Under the tail of a robot vacuum cleaner, the fan motor hangs in a pocket that is open at the bottom and toward the rear. This part closes both sides and lets the cooling air out.

Datum: the motor's axis, at the level of the flat belly.

- Pocket: from 40.7 mm ahead to 25 mm behind, 86 mm wide, front corners of 3 mm radius, ceiling 19 mm up.
- Fixing points: 1 mm ahead, ±51 mm to the sides. Each is a 2.3 mm pilot in a seat 2 mm deep and 10.4 mm wide that opens into the pocket.
- Motor: 27.7 mm across, down to 3 mm above the belly. Its tail, 6.2 mm across, reaches down to 1.5 mm above the belly.
- Air: about 1.3 litres a second enter through the ceiling, 8 mm behind and 34 mm to the right, and must sweep across the motor.
- A mop plate rises until it touches the belly, so nothing may stand proud.
- A service shop removes the part with a screwdriver.
- 100,000 a year.

The mop plate needs a flush belly, so the cover is a 2 mm plate that fills the pocket's mouth with 0.3 mm of gap at the front and sides, and ends 4 mm short of its open rear. Two ears lie in the seats, and countersunk 2.9 mm screws end level with the underside. ABS, moulded, gives plate, ears and rear wall in one piece.

The motor's tail would touch a plain 2 mm plate, since it hangs to 1.5 mm. A round recess, 8 mm across and 0.9 mm deep, leaves 0.4 mm under it.

The rear wall reaches to 0.3 mm below the ceiling. Air comes in on the right, so all six slots lie left of the middle, and the flow has to cross the motor to get out. They are 4 mm wide and about 15 mm high, some 330 mm² together, so 1.3 litres a second leave at about 4 m/s. They are open at the top edge, so the mould draws them straight, without a slide.

The part in CadQuery (millimetres):

```python
"""Motor cover. Closes the fan motor's pocket, flush with the belly; the cooling air leaves by the slots in its back.
The origin is on the floor under the robot's middle: x runs to the tail, y to the right, z up. The motor's axis meets the belly at (93, 0, 12)."""

import cadquery as cq

THIN = 2.0
DRAFT = 1.0

RECESS_X, RECESS = 118, 31  # the pocket's open rear end, and its ceiling
BORE = 3.3
FLAT_HEAD = 5.5  # countersunk heads, ISO 7050
BELLY = 12
POCKET_X, POCKET_Y = 52.3, 43  # fan motor pocket
POCKET_SCREWS = [(92, -51), (92, 51)]
FAN_X = 93
COOLING_SLOTS = [-36 + 6.5 * k for k in range(6)]

back, top = RECESS_X - 6, BELLY + THIN

# the plate, with its screw ears
x0, x1 = POCKET_X + 0.3, back + THIN
outline = cq.Sketch().rect(x1 - x0, 2 * (POCKET_Y - 0.3)).vertices().fillet(3)
plate = (
    cq.Workplane("XY", origin=((x0 + x1) / 2, 0, top))
    .placeSketch(outline)
    .extrude(-THIN, taper=3)
)
screw_x, screw_y = POCKET_SCREWS[1]
ears = (
    cq.Workplane("XY", origin=(screw_x, 0, top))
    .slot2D(2 * screw_y + 10, 10, 90)
    .extrude(-THIN, taper=3)
)

# the back wall and its cooling slots
wall = (
    cq.Workplane("XY", origin=(back + 0.1, 0, top))
    .rect(2.2, 2 * (POCKET_Y - 1.2))
    .extrude(RECESS - 0.3 - top, taper=DRAFT)
)
slots = (
    cq.Workplane("XY", origin=(0, 0, RECESS))
    .pushPoints([(back, y) for y in COOLING_SLOTS])
    .rect(10, 4)
    .extrude(top + 2 - RECESS, taper=DRAFT)
)

fan_recess = cq.Workplane("XY", origin=(FAN_X, 0, top)).circle(4).extrude(-0.9)

# Seats of flush screws that go in from below.
head, bore = FLAT_HEAD / 2 + 0.05, BORE / 2
seat = (
    cq.Workplane("XZ")
    .polyline([
        (0, BELLY),
        (head, BELLY),
        (head, BELLY + 0.15),
        (bore, BELLY + 0.15 + head - bore),
        (bore, top),
        (0, top),
    ])
    .close()
    .revolve(360, (0, 0), (0, 1))
)

result = plate.union(ears).union(wall).cut(slots).cut(fan_recess)
for x, y in POCKET_SCREWS:
    result = result.cut(seat.translate((x, y, 0)))
```
